Running at up to 342 rpm on a fixed, hardened 1.5 mm pin, this pinion drives a small servo's output wheel and carries 71 mN m when the servo stalls. Heights count in mm from the gear end that it stands on: the output wheel has 41 teeth of module 0.3, shifted -0.4, from 0.3 to 2.7, at 7.95 centres; a 37-tooth wheel, 1.2 thick, must be fixed to the pinion between 4.7 and 6.0; a housing face lies at 6.3; and another wheel turns with its top 0.2 below the datum, reaching to 1.3 from the pin's axis. It runs in grease, reverses constantly, and 50,000 are needed a year.

The centre distance leaves 2 x 7.95 / 0.3 - 41 = 12 teeth. Shifted +0.4, they have no undercut, and their 3.09 mm root leaves 0.78 mm of wall over the bore. Each tooth meets the load more than three times per turn of the output wheel, so the steel is 16MnCr5, turned, hobbed and case-hardened.

- Bore: reamed to 1.53 mm, chamfered at both ends.
- Wheel seat: the same teeth, turned down from 4.44 to 4.1 mm over 1.2 mm. The wheel can press on there and be keyed by the teeth. The seat is ground after hardening, because the press depends on it.
- Ends: thrust faces 2.4 mm across keep friction near the pin. The lower one is 0.3 mm high, which lifts the teeth clear of the wheel passing underneath.

At 6.1 mm long it has 0.2 mm of end play.

The model, in CadQuery:

```python
"""Third pinion, drawn upside down: z = 0 is its upper end, which takes the wheel, and z grows downward."""

import math
import cadquery as cq


class Gear:
    """Involute spur teeth."""

    module, pressure = 0.3, 20

    def __init__(self, teeth, shift):
        self.teeth, self.shift = teeth, shift

    @property
    def pitch_d(self):
        return self.module * self.teeth

    @property
    def tip_d(self):
        return self.pitch_d + 2 * self.module * (1 + self.shift)

    @property
    def root_d(self):
        return self.pitch_d - 2 * self.module * (1.25 - self.shift)

    @property
    def base_d(self):
        return self.pitch_d * math.cos(math.radians(self.pressure))

    def flank(self, d):
        """The point at diameter d on the upper flank of the tooth that stands on +x."""
        pressure, roll = math.radians(self.pressure), math.acos(min(self.base_d / d, 1))
        thickness = self.module * (math.pi / 2 + 2 * self.shift * math.tan(pressure))
        angle = thickness / self.pitch_d + math.tan(pressure) - pressure - math.tan(roll) + roll
        return d / 2 * math.cos(angle), d / 2 * math.sin(angle)


SHIFT = 0.4
THIRD_PINION = Gear(12, SHIFT)
MIDDLE_PIN_D = 1.5
PIN_PLAY = 0.03
THRUST_H = 0.15
THRUST_HUB_H = 0.3
TOOTH_BREAK = 0.1
BORE_BREAK = 0.15
LENGTH = 6.1
THRUST_D = 2.4
SEAT_D, SEAT_L = 4.1, 1.2


def toothed_bar(gear, length, tip_d):
    """A bar with a gear's section, with a tooth on +x; tip_d tops the teeth."""
    start_d = max(gear.base_d, gear.root_d - 0.02)
    upper = [gear.flank(start_d + (tip_d - start_d) * (k / 5) ** 1.5) for k in range(6)]
    lower = [(x, -y) for x, y in upper]
    x, y = upper[0]
    tooth = (
        cq.Workplane("XY")
        .moveTo(0.8 * x, -0.8 * y)
        .lineTo(x, -y)
        .spline(lower[1:], includeCurrent=True)
        .threePointArc((tip_d / 2, 0), upper[-1])
        .spline(upper[-2::-1], includeCurrent=True)
        .lineTo(0.8 * x, 0.8 * y)
        .close()
        .extrude(length)
    )
    bar = cq.Workplane("XY").circle(gear.root_d / 2).extrude(length)
    for k in range(gear.teeth):
        bar = bar.union(tooth.rotate((0, 0, 0), (0, 0, 1), 360 / gear.teeth * k))
    return bar


bore = MIDDLE_PIN_D + PIN_PLAY
mouth = bore + 2 * BORE_BREAK
shoulder, top = THRUST_H + SEAT_L, LENGTH - THRUST_HUB_H
tip_d = THIRD_PINION.tip_d

# (diameter, height) points, from the end that takes the wheel: thrust face, seat, teeth, thrust face
half_section = [
    (bore, BORE_BREAK),
    (mouth, 0),
    (THRUST_D, 0),
    (SEAT_D - 2 * TOOTH_BREAK, THRUST_H),
    (SEAT_D, THRUST_H + 2 * TOOTH_BREAK),
    (SEAT_D, shoulder),
    (tip_d, shoulder),
    (tip_d, top),
    (THRUST_D, top),
    (THRUST_D, LENGTH),
    (mouth, LENGTH),
    (bore, LENGTH - BORE_BREAK),
]

pinion = (
    cq.Workplane("XZ")
    .polyline([(d / 2, z) for d, z in half_section])
    .close()
    .revolve(360, (0, 0), (0, 1))
    .intersect(toothed_bar(THIRD_PINION, LENGTH, tip_d + 0.02))
)

result = pinion
```
